At each end of a robot's upper arm, a tube 86 mm outside and 76 mm inside must be joined to a cast joint housing, so 6,000 of these are needed a year. Measured from the housing's 113 mm round face, the tube's end stands 3 mm out; the face has an 88 mm recess 4 mm deep, eight M4 threads on a 97 mm circle at 15° either side of each quarter, and a 5 mm dowel hole 49.5 mm from the axis at 45°, while the tube's end has a 3 mm pin hole 40.5 mm from the axis at 0°. The joint passes up to 260 N m of bending or twist, wires run through the middle, and the housing must come off for service.

Everything here is round except the holes, so I turn it from 6061 tube and drill it. The arm tube is bonded into a 25 mm deep seat: 260 N m of twist shears the glue at 260,000 / (43 x 6,750) = 0.9 MPa. A floor stops the tube 3 mm from the housing's face, and a 3 mm pin clocks it. The housing side is screwed, so it can come off. A pilot enters the recess by 3 mm to centre it, and eight M4 screws share the bending, about 4 x 260,000 / (8 x 97) = 1.3 kN on the worst one. Their heads sit in 7.5 mm wells, with 8 mm of metal beneath. The outside curves down from the 113 mm rim to a lip about 1.5 mm thick, so stiffness falls gradually toward the end of the bond. It is anodised black.

The part in CadQuery (millimetres):

```python
"""Collar."""

import math
import cadquery as cq

BOND = 0.04  # on the radius: glue line round the tube, and play of the unglued pilot in its recess
CLEAR = {2: 2.4, 2.5: 2.9, 3: 3.4, 4: 4.5, 5: 5.5, 6: 6.6, 8: 9}


def polar(r, angle):
    return (r * math.cos(math.radians(angle)), r * math.sin(math.radians(angle)))


PORT_R = 56.5
COLLAR, COLLAR_RIM, COLLAR_CROWN, COLLAR_NECK, COLLAR_TIP, COLLAR_PCR, COLLAR_WELL = 28, 6, 28, (46.5, 24), 44.5, 48.5, 7.5
COLLAR_ANGLES = [quarter + side for quarter in (0, 90, 180, 270) for side in (-15, 15)]
COLLAR_SEAT = 8
COLLAR_M = 4
COLLAR_FLOOR = 3
COLLAR_PILOT = (44, 3)
COLLAR_PIN = (5, 12)
COLLAR_PIN_AT = polar(49.5, 45)
UPPER_R = 43
UPPER_WALL = 5
UPPER_KEY, UPPER_KEY_AT = (3, 12), (UPPER_R - UPPER_WALL / 2, 0)
PIN_GRIP = 0.02  # a dowel's press hole is reamed so much under size
EDGE = 0.5  # chamfer on the pilot and at the tube's mouth

COLLAR_HOLES = [polar(COLLAR_PCR, angle) for angle in COLLAR_ANGLES]

pilot, deep = COLLAR_PILOT[0] - BOND, COLLAR_PILOT[1]
bore = UPPER_R - UPPER_WALL
socket = UPPER_R + BOND
pin_d, pin_depth = COLLAR_PIN[0] - PIN_GRIP, COLLAR_PIN[1] / 2

collar = (
    cq.Workplane("XZ")
    .moveTo(PORT_R, COLLAR_RIM)
    .radiusArc(COLLAR_NECK, -COLLAR_CROWN)
    .lineTo(COLLAR_TIP, COLLAR)
    .lineTo(socket + EDGE, COLLAR)
    .lineTo(socket, COLLAR - EDGE)
    .lineTo(socket, COLLAR_FLOOR)
    .lineTo(bore, COLLAR_FLOOR)
    .lineTo(bore, -deep + EDGE)
    .lineTo(bore + EDGE, -deep)
    .lineTo(pilot - EDGE, -deep)
    .lineTo(pilot, -deep + EDGE)
    .lineTo(pilot, 0)
    .lineTo(PORT_R, 0)
    .close()
    .revolve(360, (0, 0), (0, 1))
)

# Screw holes with their wells, and the key's hole
collar = (
    collar.copyWorkplane(cq.Workplane("XY", origin=(0, 0, COLLAR)))
    .pushPoints(COLLAR_HOLES)
    .cboreHole(CLEAR[COLLAR_M], COLLAR_WELL, COLLAR - COLLAR_SEAT)
    .pushPoints([UPPER_KEY_AT])
    .hole(UPPER_KEY[0] - PIN_GRIP)
)

# Blind reamed hole for the pin
reamed = (
    cq.Workplane("XY", origin=(*COLLAR_PIN_AT, 0))
    .circle(pin_d / 2)
    .extrude(pin_depth)
    .faces(">Z")
    .workplane()
    .circle(pin_d / 2 - 0.1)
    .extrude(1)
)

result = collar.cut(reamed)
```
